- Holds a depth camera that looks from a robot cart's mast at the floor ahead.
- Mast: a 1.5 mm steel channel, open at the back. Its front wall has a notch 128 mm wide, running up from the datum.
- Datum: the wall's outer face at the notch's lower edge.
- Camera: 80 x 20 x 20 mm, 45 g. The middle of its back is 10 mm ahead and 27 up. It looks forward and 42° down.
- Two M3 threads, 6 mm deep, lie in that back, 22 mm either side of the middle. Its cable plugs into one end.
- The aim must survive door sills and years of vibration, without adjustment.
- Yearly need: 300.

At 45 g the camera asks for stiffness, not strength. One strip of 1.5 mm DC01 with a single fold is enough.

The lower leg lies flat against the inside of the mast's front wall and overlaps it by 30 mm below the notch. It is welded there, so nothing can slip and spoil the aim. Above the notch's edge the strip rises another 14 mm and then folds forward by 42° through the notch, which brings the upper leg flat against the camera's back.

It is 60 mm wide. That leaves 8 mm outside each screw's centre, and both ends of the 80 mm camera stay free for the plug. The holes are 3.4 mm. An M3 x 6 screw passes the sheet and still holds 4.5 mm of thread, without reaching the bottom.

The bracket is laser cut, tumbled and coated with the welded mast.

The model, in build123d:

```python
"""Chin bracket. Holds the camera that looks down at the floor ahead.

The origin lies on the outer face of the mast's front wall, 30 below the notch's lower edge. -y points ahead and +z up.
"""

import math
from build123d import *

SIDES = (1, -1)  # left, right
CLEAR = {3: 3.4, 4: 4.5, 5: 5.5, 6: 6.6, 8: 9}  # ISO 273 clearance holes


def sin(degrees):
    return math.sin(math.radians(degrees))


def cos(degrees):
    return math.cos(math.radians(degrees))


def tan(degrees):
    return math.tan(math.radians(degrees))


THIN = 1.5
CAMERA_H = 20
CAMERA_SCREW_X = 22
BRACKET_W = 60
MAST_FRONT = -324
CHIN_Z = 915
CHIN_LEAN = 42
CHIN_EYE = 36
CHIN_BRACKET_Z = 900
CHIN = Plane((0, MAST_FRONT - 3.5 * cos(CHIN_LEAN), CHIN_Z), x_dir=(1, 0, 0), z_dir=(0, -cos(CHIN_LEAN), -sin(CHIN_LEAN)))


def point(place, x=0, y=0, z=0):
    return (place * Pos(x, y, z)).position


CHIN_CAMERA = CHIN.location * Pos(0, CHIN_EYE, -THIN - 1)


def rounded(plane, *corners):
    """A polygon of (u, v) or (u, v, radius) corners."""
    with BuildSketch(plane) as outline:
        with BuildLine():
            Polyline(*(corner[:2] for corner in corners), close=True)
        make_face()
        for u, v, radius in (corner for corner in corners if len(corner) == 3):
            fillet(outline.vertices().sort_by_distance((u, v, 0))[0], radius)
    return outline.sketch


def folded(plane, t, *middle):
    """Section of a sheet of thickness t along its middle line, bent to an inner radius of t."""
    spots = [Vector(*spot) for spot in middle]
    ways = [(b - a).normalized() for a, b in zip(spots, spots[1:])]
    faces = {1: [], -1: []}
    for spot, before, after in zip(spots, ways[:1] + ways, ways + ways[-1:]):
        mitre = Vector(0, 0, 1).cross(before + after) * (t / 2 / (1 + before.dot(after)))
        turn = before.cross(after).Z
        for side, corners in faces.items():
            corner = spot + mitre * side
            corners.append((corner.X, corner.Y, t if turn * side > 0 else 2 * t) if abs(turn) > 1e-6 else (corner.X, corner.Y))
    return rounded(plane, *faces[-1], *faces[1][::-1])


seat = Pos(0, -MAST_FRONT, -CHIN_BRACKET_Z) * CHIN_CAMERA * Pos(Z=-CAMERA_H - THIN / 2)
top, y = point(seat, y=CAMERA_H / 2 - 2), 1.5 * THIN
with BuildPart() as bracket:
    extrude(folded(Plane.YZ, THIN, (top.Y, top.Z), (y, top.Z - (y - top.Y) / tan(CHIN_LEAN)), (y, 0)), BRACKET_W / 2, both=True)
    with Locations(*(seat * Pos(X=side * CAMERA_SCREW_X) for side in SIDES)):
        Hole(CLEAR[3] / 2, THIN)

result = bracket.part
```
